On each of a small quadcopter's four motors, a pinion must drive a crown gear at right angles and slow it 5.25 to 1. The crown gear has 42 teeth of module 0.3 between 6.05 and 7.05 mm from its axis, with its tooth roots 1.65 mm from the motor's axis; the motor's face lies 9.6 mm from the gear's axis, its knurled 1 mm shaft stands out 4.9 mm, and a supporting wall takes up the first 1.05 mm of that. It runs dry at up to 53,000 rpm, sees 4.8 mN m when the rotor is blocked, and 800,000 are needed a year.

A ratio of 5.25 from 42 teeth leaves 8 teeth here. With so few, the tooth is weak at its root, so I shift the 20 degree profile outward by 0.3 of the module. Tip radius is 1.55 mm, which clears the crown gear's roots by 0.1, and root radius is 0.91 mm.

I mould it in PA6, which is tough enough for 4.8 mN m / 1.2 mm = 4 N on the teeth at stall. The bore is 0.92 mm, a press of 0.08 on the knurl. That leaves only 0.45 mm of wall under the tooth gaps, so a plain collar, 3.2 mm across and 1 mm long, makes a full ring that keeps the grip. The gate sits on it too, away from the teeth.

The piece is 3.6 mm long. Starting 1.25 mm from the motor's face, it clears the wall by 0.2 mm and its teeth overlap the crown gear on both sides.

CAD program (FreeCAD, mm):

```python
"""Pinion. Its axis is z; the collar's end, at z = 0, faces the motor and lies 1.25 mm from the motor's face."""

import math
import FreeCAD as App
import Part
from FreeCAD import Vector

MOTOR_SHAFT = 1
MODULE = 0.3
PINION_TEETH = 8
SHIFT = 0.3
PINION_L = 3.6
COLLAR_R = 1.6
COLLAR_L = 1
PINION_TIP, PINION_ROOT = 1.55, 0.91
KNURL_PRESS = 0.08


def seat(mouth, floor, d):
    """A hole with a lead-in at its mouth, d across."""
    hole = Part.makeCylinder(d / 2, floor - mouth, Vector(0, 0, mouth))
    lead_in = Part.makeCone(d / 2 + 0.2, d / 2 - 0.1, 0.3, Vector(0, 0, mouth))
    return hole.fuse(lead_in)


def pinion_half_angle(radius):
    """Half the angle that a pinion tooth takes up at that radius."""
    pressure = math.radians(20)
    base = MODULE * PINION_TEETH / 2 * math.cos(pressure)
    here = math.acos(min(base / radius, 1))
    return (math.pi / 2 + 2 * SHIFT * math.tan(pressure)) / PINION_TEETH + math.tan(pressure) - pressure - math.tan(here) + here


def flank(radius, side, tooth):
    """The point at that radius on one side of a tooth."""
    a = 2 * math.pi * tooth / PINION_TEETH + side * pinion_half_angle(radius)
    return Vector(radius * math.cos(a), radius * math.sin(a), 0)


base = MODULE * PINION_TEETH / 2 * math.cos(math.radians(20))
middle = (base + PINION_TIP) / 2
edges = []
for k in range(PINION_TEETH):
    edges += [
        Part.LineSegment(flank(PINION_ROOT, -1, k), flank(base, -1, k)).toShape(),
        Part.Arc(flank(base, -1, k), flank(middle, -1, k), flank(PINION_TIP, -1, k)).toShape(),
        Part.LineSegment(flank(PINION_TIP, -1, k), flank(PINION_TIP, 1, k)).toShape(),
        Part.Arc(flank(PINION_TIP, 1, k), flank(middle, 1, k), flank(base, 1, k)).toShape(),
        Part.LineSegment(flank(base, 1, k), flank(PINION_ROOT, 1, k)).toShape(),
        Part.LineSegment(flank(PINION_ROOT, 1, k), flank(PINION_ROOT, -1, k + 1)).toShape(),
    ]

pinion = Part.Face(Part.Wire(edges)).extrude(Vector(0, 0, PINION_L))
pinion = pinion.fuse(Part.makeCylinder(COLLAR_R, COLLAR_L)).removeSplitter()  # a full ring, which keeps its grip on the knurl
pinion = pinion.cut(seat(0, PINION_L, MOTOR_SHAFT - KNURL_PRESS)).removeSplitter()

result = pinion
Part.show(result)
```
